Six drawers one above the other, at a pitch of 102 mm, close an opening 248.8 mm wide; each needs a visible front, 120,000 a year in all. Take the handle's axis, at mid-height on the centreline, as datum. Behind the front sits the drawer's body, ±121.4 mm wide, from 48.4 mm below the axis to 45 mm above, with a flat end wall 226 mm wide. The handle, a 5 mm wire, crosses at the axis about 20 mm in front and is held by M3 screws at ±32 mm, which clamp the front to that wall. The fixed guides end 13 mm behind the front's face, and the drawer can overrun by 3 mm. Users must be able to change a paper label without tools and read it past the handle.

A shallow pan in 0.6 mm DC01 gives a flat face with stiff edges. At 245 x 99 mm it leaves 1.9 mm at each side and 3 mm between drawers. The flanges are 10 mm deep, so they reach the guides only after the full 3 mm of overrun, and they enclose the drawer's body with 0.5 mm to spare at the sides and below.

The label holder is pressed from the same sheet, which saves a separate frame. A 55 x 35 mm field rises 1.5 mm. A 43 mm wide window leaves a rim at the sides and bottom, and a wider slit along the top lets a card drop in behind the rim; the end wall backs it. The field sits 4.5 mm above the axis, so nearly 17 mm of window shows above the wire.

The emboss is 2.5 sheet thicknesses deep with 45 degree walls, which one die can press as it pierces, blanks and flanges. Powder coat finishes it.

The part in CadQuery (millimetres):

```python
"""Drawer front. Lies on its face, with its top edge at -y."""

import cadquery as cq

PANEL_T = 0.6
BEND_R = 0.8
RELIEF_D = 0.5
GAP = 0.2  # at the open corners of a pan
M3_CLEAR = 3.4
FRONT_W, FRONT_H = 245, 99
FRONT_D = 10
LABEL_W, LABEL_H, LABEL_Z = 55, 35, 4.5
LABEL_RIM, LABEL_SLIT, LABEL_R = 6, 3, 1
LABEL_RISE = 1.5
SLIT_INSET = LABEL_RISE + 1.2  # the slit lies within the top of the emboss
PULL_CENTRES = 64


def corner(t):
    """How far a relief reaches from the outside of a bend."""
    return t + BEND_R + RELIEF_D


ON_BASE = (True, True, False)
DOWN = (0, 0, -1)
RIGHT = (1, 0, 0)


def pan(length, width, height, t):
    """A sheet on z = 0 with four flanges turned up; those along x cover the ends of the others."""
    sheet = (
        cq.Workplane("XY")
        .box(length, width, height, centered=ON_BASE)
        .faces("<Z")
        .edges()
        .fillet(BEND_R + t)
    )
    hollow = (
        cq.Workplane("XY", origin=(0, 0, t))
        .box(length - 2 * t, width - 2 * t, height, centered=ON_BASE)
        .faces("<Z")
        .edges()
        .fillet(BEND_R)
    )
    reliefs = (
        cq.Workplane("XY")
        .rarray(length - corner(t), width - corner(t), 2, 2)
        .box(corner(t), corner(t), corner(t), centered=ON_BASE)
    )
    gaps = (
        cq.Workplane("XY")
        .rarray(length - t, width - 2 * t - GAP, 2, 2)
        .box(t, GAP, height, centered=ON_BASE)
    )
    return sheet.cut(hollow).cut(reliefs).cut(gaps)


def emboss(sheet, plane, t, length, width, r, rise):
    """Length and width are those of its foot, r is that of its top."""
    foot = cq.Sketch().rect(length, width).vertices().fillet(r + rise)
    field = cq.Workplane(plane).placeSketch(foot).extrude(rise, taper=45)
    return sheet.union(field).cut(field.translate(plane.zDir * -t))


front = pan(FRONT_W, FRONT_H, FRONT_D, PANEL_T)

# label holder: an embossed field, opened by a window and by a slit along its top
label_plane = cq.Plane(origin=(0, -LABEL_Z, 0), xDir=RIGHT, normal=DOWN)
front = emboss(front, label_plane, PANEL_T, LABEL_W, LABEL_H, LABEL_R, LABEL_RISE)

label_top = (0, SLIT_INSET - LABEL_Z - LABEL_H / 2, 0)
slit = (
    cq.Workplane("XY", origin=label_top)
    .rect(LABEL_W - 2 * SLIT_INSET, LABEL_SLIT, centered=(True, False))
    .extrude(LABEL_RISE, both=True)
)
window = (
    cq.Workplane("XY", origin=label_top)
    .rect(LABEL_W - 2 * LABEL_RIM, LABEL_H - LABEL_RIM - SLIT_INSET, centered=(True, False))
    .extrude(LABEL_RISE, both=True)
)
front = front.cut(slit.union(window))

pull_holes = (
    cq.Workplane("XY")
    .rarray(PULL_CENTRES, 1, 2, 1)
    .circle(M3_CLEAR / 2)
    .extrude(FRONT_D, both=True)
)
result = front.cut(pull_holes)
```
